A stack of disc springs stops a falling 8.5 kg mass. This part holds the stack compressed and receives the blow. Heights are from the face on which the springs sit.

- The discs are 25 mm outside and 12.2 mm inside. The stack is held at 33 mm and bears on its outer edges.
- Below the seat is a 12 mm guide bore, 17 mm deep, with a flat floor.
- A 9 mm hole continues through a 5 mm web into a 21 mm pocket, 14 mm deep. An M8 washer and lock nut must fit there.
- The part must travel down 2.5 mm, then stop solidly on the guide's floor.
- The preload is 3.7 kN and the peak blow 6.3 kN, at 1.6 m/s.
- The striking hub must meet the part's top at 40 mm. It covers only half of the top, up to the part's axis.

The rig is used indoors, and one part is needed yearly.

The guide and springs share one axis, so head, stem and stud are turned in one chucking. The 25 mm head covers the outer edge of the top disc. Its underside has no chamfer, because the spring bears there.

The stem is 11.96 mm, a sliding fit in the guide, with 0.24 mm of play in the discs. Its length is 33 + 17 − 2.5 = 47.5 mm, so its shoulder meets the guide's floor after exactly 2.5 mm.

The hub strikes half the head, with its centre of pressure about 5.3 mm off the axis. At 6.3 kN this makes 33 N·m and about 200 MPa in the stem. Quenched and tempered 42CrMo4 yields above 700 MPa, and needs no heat treatment after turning. The head is 7 mm thick, which puts its top at 33 + 7 = 40 mm, where the hub meets it.

The M8 stud is 20 mm long, enough for web, washer and lock nut. The preload stresses it to 3,700 / 36.6 = 101 MPa.

The model, in build123d:

```python
"""Buffer rod. The head's underside is z = 0."""

from build123d import *

LEAD_IN = 0.5
THREAD_LEAD = {4: 0.5, 8: 0.8, 12: 1.2}
BUFFER_STROKE = 2.5
DISC_D = 25
STACK_L = 33
BUFFER_HEAD_H = 7
BUFFER_ROD_D = 11.96
BUFFER_GUIDE_L = 17
BUFFER_ROD_L = STACK_L + BUFFER_GUIDE_L - BUFFER_STROKE
BUFFER_STUD = 20
LOW = (Align.CENTER, Align.CENTER, Align.MIN)
HIGH = (Align.CENTER, Align.CENTER, Align.MAX)

with BuildPart() as rod:
    Cylinder(DISC_D / 2, BUFFER_HEAD_H, align=LOW)
    chamfer(rod.edges().sort_by(Axis.Z)[-1], LEAD_IN)
    Cylinder(BUFFER_ROD_D / 2, BUFFER_ROD_L, align=HIGH)
    chamfer(rod.edges().sort_by(Axis.Z)[0], LEAD_IN)
    Cylinder(8 / 2, BUFFER_ROD_L + BUFFER_STUD, align=HIGH)
    chamfer(rod.edges().sort_by(Axis.Z)[0], THREAD_LEAD[8])

result = rod.part
```
